The front rail of a robot cell is an 80 mm square steel tube with 4 mm walls. Where the robot's mount bolts down, a 32 mm threaded boss passes through the rail, and its hole takes 32 mm out of the bottom wall. We want a reinforcement under the rail that makes up for that. The boss stands 299 mm from one support of an 880 mm span and presses down with up to 5 kN. The rail's underside is 120 mm above the floor. There are two such places in a cell, and 50 cells a year.

The load bends the rail with 5 kN × 299 × 581 / 880 mm, about 1 kN m, right where the hole narrows the bottom wall from 80 to 48 mm. The lost steel is 32 × 4 = 128 mm².

A plain plate of S235, 15 mm thick and as wide as the rail, puts 80 × 15 = 1,200 mm² back, and farther from the rail's middle than the wall it replaces. It is 110 mm long, so it runs 39 mm past the hole on either side to pass its force into sound wall through the welds. It leaves 105 mm to the floor. Laser cutting gives the outline with 6 mm corner radii, and the pad is welded on and powder coated with the frame.

CAD program (OpenSCAD, mm):

```openscad
// Frame pad.

$fn = 96;

TUBE = 80;
PAD_L = 110;
PAD_T = 15;
CORNER_R = 6;

linear_extrude(PAD_T)
    offset(r = CORNER_R)
        square([PAD_L - 2 * CORNER_R, TUBE - 2 * CORNER_R], center = true);
```
